- Holds the end of a moving cable chain on a robot's elevator.
- Datum: midway between two 5.2 mm holes, 12.7 mm apart in a level row, in the flat face of an aluminium tube with 1.6 mm walls.
- The chain's end is 18 mm round and hangs vertically. Its axis lies 33.1 mm out from the face and 28 mm to one side of the datum.
- The tube behind can be reached from the front only at one of the two places.
- Chain and leads pull down with about 20 N when the elevator stops hard.
- A second tube passes 66 mm in front of the face.
- Needed: 2 a year.

I print it in PETG: the load is small, and the offset shape would waste a lot of metal for two pieces.

A flange lies on the tube, and a 6 mm shelf stands out from its lower edge and ends in a ring. The ring's bore is 18.4 mm, for an easy fit on the chain's end, with 2.3 mm of wall round it. A plain ring would only guide the end, and the 20 N would pull the chain out downward. The ring is therefore slit, and an M3 x 16 button head screw with a lock nut draws its two ears together. The slit is 2 mm wide, and closes by 0.4 x 3.14 = 1.3 mm before the ring grips. Drawn up with 50 N, the ring presses on each half of the end with 100 N. With a friction of 0.2 that holds 2 x 100 x 0.2 = 40 N, twice the pull. PETG relaxes under load, so the screw is drawn up again after a day. The ears point forward, turned 30 degrees toward the datum, which leaves a riveter room at the flange. The flange runs 35 mm to the cranked side, so the shelf is rooted along its own line and doesn't hang from a corner.

The shelf's neck is 14 mm wide. With 20 N at 28 mm from the flange it bends at 20 x 28 / 84 = 7 MPa, which is low for PETG even across layers. The flange is 4.75 mm thick. With the 1.6 mm wall that makes a grip of 6.35 mm, a standard blind rivet length, so it can also be fixed where only the front can be reached. The ears end 50.4 mm out, 15 mm clear of the second tube.

CAD program (OpenSCAD, mm):

```openscad
// Cranked bracket. Its back lies on x = 0, on a bar; a cable chain's end link hangs in the ring, which stands off along y by crank.

$fn = 96;

GRID = 12.7; // hole pitch of all tubes
INCH = 2 * GRID;
THICK_WALL = 3.175;
THIN_WALL = 1.6;
SHEET = 3.175;
HOLE = 5.2;

LIFT_X = 8 * GRID; // middle of the rails
REAR = LIFT_X - INCH;
REAR_BAR_X = -2.7;
BAR_FRONT = REAR_BAR_X + GRID;
PRINT_FLANGE = SHEET + THICK_WALL - THIN_WALL; // under a long rivet
CARRIER_D = 18;
CARRIER_OUT = (REAR - BAR_FRONT) / 2;
CARRIER_CRANK = 28;
SHELF = [-14, -8];
HALF_PAIR = [for (s = [1, -1]) [s * GRID / 2, 0]];
// the ring's ears: direction, reach from its axis, width over both, and the slit between them
PINCH_TURN = -30;
PINCH_OUT = 16.5;
PINCH_WIDE = 12;
PINCH_SLIT = 2;
// their M3 screw, from the ring's axis
PINCH_AT = 13.5;
PINCH_HOLE = 3.4;
crank = CARRIER_CRANK;

// The flange's outline, with its upper corners rounded by r.
module flange(left, right, bottom, top, r) {
    hull() {
        translate([left, bottom])
            square([right - left, top - r - bottom]);
        for (x = [left + r, right - r])
            translate([x, top - r])
                circle(r);
    }
}

module back() {
    rotate([90, 0, 90])
        linear_extrude(PRINT_FLANGE)
            difference() {
                flange(-GRID, max(GRID, crank + 7), SHELF[0], 7, 3);
                for (p = HALF_PAIR)
                    translate(p)
                        circle(d = HOLE);
            }
}

module at_ring() {
    translate([CARRIER_OUT, crank])
        rotate(PINCH_TURN)
            children();
}

module carrier() {
    translate([0, 0, SHELF[0]])
        linear_extrude(SHELF[1] - SHELF[0])
            difference() {
                union() {
                    translate([0, crank - 7])
                        square([CARRIER_OUT, 14]);
                    at_ring() {
                        circle(CARRIER_D / 2 + 2.5);
                        translate([0, -PINCH_WIDE / 2])
                            square([PINCH_OUT, PINCH_WIDE]);
                    }
                }
                at_ring() {
                    circle(CARRIER_D / 2 + 0.2);
                    translate([0, -PINCH_SLIT / 2])
                        square([INCH, PINCH_SLIT]);
                }
            }
}

difference() {
    union() {
        back();
        carrier();
    }
    // the screw draws the ring tight on the chain's end
    at_ring()
        translate([PINCH_AT, 0, (SHELF[0] + SHELF[1]) / 2])
            rotate([90, 0, 0])
                cylinder(h = INCH, d = PINCH_HOLE, center = true);
}
```
